Cross frame for a hollow drone body, at y 631.5 from the nose. It keeps the thin skins in shape and ties two lengthwise members to the wing-root ribs.

Heights are from the body's seam plane, widths from the centre line:
- The skins' inner faces are about 73 above the plane at the centre and close to about 8 above and below it at the sides.
- The root ribs' inner faces are at ±247.
- The lengthwise members are 3 thick, at ±96.5. Each has a slot for you, open at the top and ending at height 0.
- An equipment bay passes under the frame. Its hatch flange is 158 wide. Leads run up to 24 high at ±38, and up to 21 high at ±71.

Air load on its strip of skin is about 50 N. Damp air; 200 a year.

With 50 N spread over nearly half a metre, this frame needs stiffness at little weight. I laser-cut it from 3 mm plywood and varnish it. It needs no tool, and the cut edge follows the skins with 0.1 mm for glue.

The equipment bay turns the frame into an arch. The opening is 160 wide, 1 mm clear of the hatch flange on each side, and its top is at 36, which is 12 mm over the middle leads. Its corners have a 30 mm radius, which still passes the outer leads. About 37 mm of plywood remains over the crown. The 20 N between the lengthwise members bends it by 20 × 0.193/8 = 0.48 N m, or less than 1 MPa.

Slots 3.2 wide, open at the bottom, let the frame drop over the two members from above. It ends at ±246.9, a glue line short of the root ribs.

The part in build123d (millimetres):

```python
"""Rear frame. x = 0 is the centre line and z = 0 the seam plane; y = 0 is the middle of the plywood, which stands at 631.5 from the nose."""

import functools
import math
from build123d import *

GLUE = 0.1
BODY_WALL = 0.8
PLY = 3
SINK = 1.2  # a skin's nose stands upright this far past the seam, which gives it draft
ROOT_X, ROOT_LE, ROOT_TE = 250, 270, 725
WING_SWEEPS = (31.7, 23.7)  # leading and trailing edge
CURVED = 0.74  # share of the chord that is curved; a straight wedge follows
STATIONS = (0, 0, 0.1, 0.3, 0.6, 1)  # control points of a section, as shares of its curved part
WEDGE = 0.096  # slope of each side toward the trailing edge
WING_FOIL = {1: (0.033, 0.075, 0.125, WEDGE), -1: (0.026, 0.030, 0.026, WEDGE)}  # reflexed, 11% thick: three heights and the wedge
HULL_END = 1165
HULL_EDGE = 255
NOSE_X = (0, 65, 125, 130, 145, 195, 225, HULL_EDGE)
NOSE_Y = (6, 6, 160, 155, 200)  # three more points follow, on the wing's leading edge
TAIL_X = (0, 70, 92, 60, 46, 70, 225, HULL_EDGE)
HUMP = (1, 1, 0.84, 0.38, 0, 0, 0, 0)  # how much of the spine's height each has
TAPER_FROM, TAPER = 400, (0, 0, 0.3, 0.56, 1)  # how the sections pass from NOSE_X to TAIL_X
SPINE = {1: (24, 44, 134), -1: (33, 72, 112)}  # control heights of back and belly
CONE_Y, CONE_H, CONE_END_H = 700, 68, 28.5  # where the straight tail cone begins, and its half heights
FLANK = 0.00011  # how fast the wing's fillet fades into the cone
REAR_FRAME_Y = 631.5
LONGERON_X = 96.5
FRAME_END = ROOT_X - PLY - GLUE
SLOT = PLY + 2 * GLUE
EQUIPMENT_BAY = (124, 290)
RIM_W = 17


def tan(degrees):
    return math.tan(math.radians(degrees))


def bezier(values, t):
    n = len(values) - 1
    return sum(math.comb(n, i) * t**i * (1 - t) ** (n - i) * v for i, v in enumerate(values))


def wing_chord(s):
    """Leading edge and chord at s."""
    le, te = ROOT_LE + s * tan(WING_SWEEPS[0]), ROOT_TE + s * tan(WING_SWEEPS[1])
    return le, te - le


def foil_heights(chord, shape, sink=SINK):
    """Control heights of one side of a section; the last two lead into its wedge."""
    *heights, wedge = shape
    return [-sink, *(chord * h for h in heights), *(chord * wedge * (1 - CURVED * k) for k in STATIONS[-2:])]


def foil_height(chord, shape, share):
    if share >= CURVED:
        return chord * shape[-1] * (1 - share)
    return bezier(foil_heights(chord, shape), math.sqrt(max(share, 0) / CURVED))


def smooth(points):
    return Edge.make_spline([Vector(p) for p in points], parameters=list(range(len(points))))


def straight(*points):
    return [Edge.make_line(a, b) for a, b in zip(points, points[1:])]


def hull_surface(u, t, side):
    """A point of the body's back (1) or belly (-1): u runs from the spine (0) to the wing root (1), t from the nose to the tail."""
    across = abs(u)
    front = bezier([*NOSE_Y, *(wing_chord(x - ROOT_X)[0] for x in NOSE_X[-3:])], across)
    station = HULL_END * t * t
    y = station + front * (1 - t * t)
    taper = bezier(TAPER, max(y - TAPER_FROM, 0) / (HULL_END - TAPER_FROM))
    x = bezier(NOSE_X, across) * (1 - taper) + bezier(TAIL_X, across) * taper
    te = sum(wing_chord(x - ROOT_X))
    wing = foil_height(te - front, WING_FOIL[side], (y - front) / (te - front)) - FLANK * max(y - te, 0) ** 2
    slope = (CONE_H - CONE_END_H) / (HULL_END - CONE_Y)
    controls = [-SINK, *SPINE[side], CONE_H + slope * CONE_Y * (1 - STATIONS[-2]), CONE_H]
    spine = bezier(controls, math.sqrt(station / CONE_Y)) if station < CONE_Y else CONE_H - slope * (station - CONE_Y)
    hump = bezier(HUMP, across)
    return Vector(math.copysign(x, u), y, side * (hump * spine + (1 - hump) * wing))


def hull_point(u, t, side, depth):
    """The point depth under the surface, and the way out."""
    here, step = hull_surface(u, t, side), 1e-4
    out = (hull_surface(u + step, t, side) - hull_surface(u - step, t, side)).cross(hull_surface(u, t + step, side) - here).normalized() * side
    return here - out * depth, out


@functools.cache
def hull_at(x, y, side, depth=0.0):
    """The plane that touches the back or belly above (x, y), depth under its surface, facing out."""
    u, t = abs(x) / HULL_EDGE, math.sqrt(y / HULL_END)
    for _ in range(20):
        here, out = hull_point(u, t, side, depth)
        dx, dy = abs(x) - here.X, y - here.Y
        if math.hypot(dx, dy) < 1e-3:
            break
        a, b = ((hull_point(u + du, t + dt, side, depth)[0] - here) * 1000 for du, dt in ((1e-3, 0), (0, 1e-3)))
        area = a.X * b.Y - a.Y * b.X
        u += max(-0.1, min(0.1, (dx * b.Y - dy * b.X) / area))
        t = max(t / 2, t + (a.X * dy - a.Y * dx) / area)
    return Plane((x, y, here.Z), z_dir=(math.copysign(1, x) * out.X, out.Y, out.Z))


def frame_outline(plane, start, end):
    """The face of a plywood frame that stands in plane and fills the body from start to end along that plane's x."""
    count, sides = math.ceil((end - start) / 10), []
    for side in (1, -1):
        points = []
        for i in range(count + 1):
            along = start + (end - start) * i / count
            faces = [plane.from_local_coords((along, 0, off)) for off in (-PLY / 2, PLY / 2)]
            points.append((along, side * min(abs(hull_at(round(abs(p.X), 3), round(p.Y, 3), side, BODY_WALL + GLUE).origin.Z) for p in faces)))
        sides.append(points)
    top, bottom = sides
    return Face(Wire([smooth(top), *straight(top[-1], bottom[-1]), smooth(bottom[::-1]), *straight(bottom[0], top[0])]))


def plywood(plane, sketch):
    with BuildPart() as plate:
        extrude(plane * sketch, amount=PLY / 2, both=True)
    return plate.part


def bulkhead_outline(y, start, end):
    return frame_outline(Plane.XZ.offset(-y), start, end)


def longeron_slots():
    with Locations((-LONGERON_X, 0), (LONGERON_X, 0)):
        Rectangle(SLOT, 110, align=(Align.CENTER, Align.MAX), mode=Mode.SUBTRACT)


with BuildSketch() as frame:
    add(bulkhead_outline(REAR_FRAME_Y, -FRAME_END, FRAME_END))
    with Locations((0, 36)):
        RectangleRounded(EQUIPMENT_BAY[0] + 2 * RIM_W + 2, 150, 30, align=(Align.CENTER, Align.MAX), mode=Mode.SUBTRACT)
    longeron_slots()

result = plywood(Plane.XZ, frame.sketch)
```
